A travelling hoist gets its air through a union beside its housing, from which a coiled hose, 40 mm across, hangs down to the tool. Design the arm that holds this union.

1. It bolts to the flat face of a steel lug with two M6 threads on one level, 20 and 50 mm left of the hoist's centre.
2. The union has an M14 x 1 body and a panel nut. It sits on the same level, 158 mm left of the centre, so that the coil hangs clear of the housing, whose side stands 138 mm left of the centre.
3. Allow 50 N of hose pull, down or sideways.
4. Indoors; 200 a year.

All the holes lie on one line and one face, so a straight flat strip does the job without a bend. It is laser-cut from 4 mm S235 with its holes, deburred so that no edge cuts the hose's tie, then zinc-plated.

The strip is 24 mm high and stands on edge, the stiff way for the hose's weight. A 50 N pull at 200 mm, where the hose is tied, has a lever of 150 mm to the outer screw. At that screw's hole it gives 7500 / 376 mm³ = 20 MPa. Sideways, the thin way, it gives 7500 / 46.4 mm³ = 162 MPa, about 70% of the steel's yield, so the 4 mm strip holds. At the union hole the lever is only 42 mm, and the sideways stress is 2100 / 26.1 mm³ = 80 MPa.

Hung straight from the union, the coil reaches in to 158 - 20 = 138 mm, right at the housing's side, and rubs there. So the union sits at 158 mm, but the strip runs on to a 6 mm hole at 200 mm, and the coil hangs from there. A cable tie, 4.8 mm wide, goes through this hole and under the strip's lower edge, and holds the coil's second turn against the strip's face. The coil then reaches in to 200 - 20 = 180 mm. That leaves 42 mm, with room for the coil to lean in towards the tool. The first turn stays slack, so the tie takes the pull off the union.

Full-radius ends follow the holes and leave no corners for a hose to rub on. Above and below the 14.2 mm union hole about 5 mm of steel remains. The screw holes are 6.6 mm. Two screws, 30 mm apart, stop the arm from swinging down.

The model, in OpenSCAD:

```openscad
// Hose arm, drawn lying flat: x = 0 is the hoist's centre, and y points up once it is fitted.

$fn = 96;
eps = 0.01;

CLEAR_M6 = 6.6;  // ISO 273 medium

HOSE_ARM_T = 4;
HOSE_ARM_W = 24;
HOSE_ARM_SCREWS = [-50, -20];
UNION_X = -158;
UNION_HOLE = 14.2;
TIE_X = -200;  // a cable tie holds the coil here, clear of the housing
TIE_HOLE = 6;

module cut_out(d, x) {
    translate([x, 0, -eps])
        cylinder(d = d, h = HOSE_ARM_T + 2 * eps);
}

difference() {
    linear_extrude(HOSE_ARM_T)
        hull()
            for (x = [TIE_X, HOSE_ARM_SCREWS[1]])
                translate([x, 0])
                    circle(d = HOSE_ARM_W);

    cut_out(UNION_HOLE, UNION_X);
    cut_out(TIE_HOLE, TIE_X);
    for (x = HOSE_ARM_SCREWS)
        cut_out(CLEAR_M6, x);
}
```
